A three-axis positioning stage for fibres and lenses needs a plate to carry it on an optical table. Datum: centre of the lowest slide's flat underside, z up, y along that slide's travel.

- The slide is 40 × 40 mm. Its four M2 screws stand at x, y = ±16 mm and reach 5 mm below the datum.
- The table has M6 holes on a 25 mm grid. Two cap screws, with heads 10 mm across and 6 mm high, hold the plate. The stage must stand anywhere along y and at every 12.5 mm along x.
- An actuator moves over x = −26 to −58 mm, 0.6 mm above the datum plane. It comes off with its mounts to let a bolt in.
- Payload: 22 N, up to 67.5 mm from the centre along y. Level push: 20 N, up to 59 mm above the datum.
- Thickness up to 24 mm. The other parts weigh 0.8 kg; the stage may weigh 1 kg.
- Room air, isopropanol wiping.
- 400 a year.

The plate must meet the table grid in many positions, keep its bolts under a moving actuator and stay light. It is milled from 6061-T6. Its 38.5 cm³ weigh 0.10 kg; in steel they would weigh 0.30 kg and take the stage to 1.1 kg.

Four slots, 7 mm wide, form pairs 50.4 and 75.4 mm apart. One pair centres the stage on a row of holes, the other midway between rows. Each slot lets its bolt shift 37.5 mm, more than the 25 mm pitch, so any position along y finds a hole.

The bolt heads sit in recesses 6.5 mm deep, 0.5 mm below the surface. The slide stands on a pad raised 0.5 mm, which leaves 1.1 mm under the actuator. Below, the middle 39 mm is relieved by 0.5 mm, so the plate rests on its two ends, directly under the bolt heads.

Payload and push together give 22 × 67.5 + 20 × 59 = 2,665 N mm, or 83 N on a pair of M2 screws 32 mm apart. Their threads are 6.6 mm deep.

CAD program (CadQuery, mm):

```python
"""Base plate. z = 0 is its underside, 13 mm below the brief's datum; x and y are the brief's."""

import cadquery as cq

PITCH = {2: 0.4, 2.5: 0.45, 3: 0.5, 4: 0.7, 6: 1, 6.35: 25.4 / 80, 9.5: 25.4 / 40}
STACK_GRID = 32
SOFT_TAP = 6.6
BASE_L, BASE_W, BASE_H, BASE_R, BASE_STEP, BASE_PAD = 92.5, 50.8, 13, 5, 0.5, 39
SLOT_X, SLOT_RUN, SLOT_W = (-37.7, -25.2, 25.2, 37.7), 37.5, 7  # for table holes M6 at 25
RECESS_W, RECESS_FLOOR = 10.6, 6

STANDING = (True, True, False)


def tap_blind(body, points, d, depth):
    top = cq.Workplane("XY", origin=(0, 0, BASE_H)).pushPoints(points)
    thread = top.circle(d / 2).extrude(-depth)
    core = top.circle((d - PITCH[d]) / 2).extrude(-(depth + 2 * PITCH[d]))
    return body.cut(thread).cut(core)


p = (
    cq.Workplane("XY")
    .box(BASE_L, BASE_W, BASE_H - BASE_STEP, centered=STANDING)
    .edges("|Z")
    .fillet(BASE_R)
    .union(cq.Workplane("XY").box(BASE_PAD, BASE_W, BASE_H, centered=STANDING))
    .cut(cq.Workplane("XY").box(BASE_PAD, BASE_W, BASE_STEP, centered=STANDING))
)

for width, floor in ((SLOT_W, 0), (RECESS_W, RECESS_FLOOR)):
    p = p.cut(
        cq.Workplane("XY")
        .workplane(offset=floor)
        .pushPoints([(x, 0) for x in SLOT_X])
        .slot2D(SLOT_RUN + width, width, 90)
        .extrude(BASE_H)
    )

corners = [(i * STACK_GRID / 2, j * STACK_GRID / 2) for i, j in ((-1, -1), (1, -1), (1, 1), (-1, 1))]
result = tap_blind(p, corners, 2, SOFT_TAP)
```
